- Needed: 30,000 a year of an unbalanced weight that shakes a small drawing toy.
- It must pull with 2.0 to 2.3 N, rotating, at 6,000 rpm.
- Datum: the tip and axis of a level 2 mm steel motor shaft. A cross knurl, 2.15 mm across and 6 mm long, ends 0.2 mm from the tip.
- The motor's front bush ends 11.9 mm behind the tip. It is small, so keep the pull close to it.
- Below the shaft stands a paper cup's wall: 10 mm behind the tip at 3.6 mm below the axis, 8.4 mm behind it at 20 mm below. Keep 1.5 mm clear through a whole turn.
- The nearest pen, 8.2 mm thick, has its axis 23 mm beside the shaft and 17 mm behind the tip.
- Children's fingers can reach it while it spins. It must not hurt them, or come off.

At 628 rad/s, 5.4 g mm of unbalance pulls with 2.1 N. Steel would do that in a smaller piece, but fingers reach this one, so I use eraser rubber at about 1.2 g/cm³. A block of 19 x 15 x 8 mm weighs 2.7 g, and its middle sits 2 mm off the shaft.

It is cut from extruded strip, 15 x 8 mm with 0.8 mm corners, so only the length and the hole are made per piece.

The hole is 1.8 mm, so the rubber stretches 19% over the 2.15 mm knurl and keys into it; a drop of glue secures it. A small countersink guides the shaft in. The hole is 6.5 mm deep and takes the whole knurl, and about 1 mm of rubber stays closed over the steel tip.

The inner face then lies 6.5 mm behind the tip. The far corners sweep a 13.7 mm radius and pass the cup's wall with about 2.5 mm to spare.

The model, in CadQuery:

```python
"""Eccentric weight. A length of eraser strip. Its own z is the shaft, and z = 0 its face toward the motor."""

from math import radians, tan
import cadquery as cq

LEAD_IN = 0.3
WEIGHT_L, WEIGHT_W, WEIGHT_T, WEIGHT_R = 19, 15, 8, 0.8
ECCENTRIC = 2  # from the shaft to the weight's middle
ENGAGED = 6.5  # length of shaft in the weight
WEIGHT_HOLE = 1.8  # the rubber stretches 19% over the knurl
DRILL_POINT = WEIGHT_HOLE / 2 / tan(radians(59))

weight = (
    cq.Workplane("XY", origin=(ECCENTRIC, 0, 0))
    .box(WEIGHT_L, WEIGHT_W, WEIGHT_T, centered=(True, True, False))
    .edges("|X")
    .fillet(WEIGHT_R)
)

# grips the motor's knurled 2 mm shaft
hole = (
    cq.Workplane("XZ")
    .polyline(
        [
            (0, 0),
            (WEIGHT_HOLE / 2 + LEAD_IN, 0),
            (WEIGHT_HOLE / 2, LEAD_IN),
            (WEIGHT_HOLE / 2, ENGAGED),
            (0, ENGAGED + DRILL_POINT),
        ]
    )
    .close()
    .revolve(360, (0, 0, 0), (0, 1, 0))
)

result = weight.cut(hole)
```
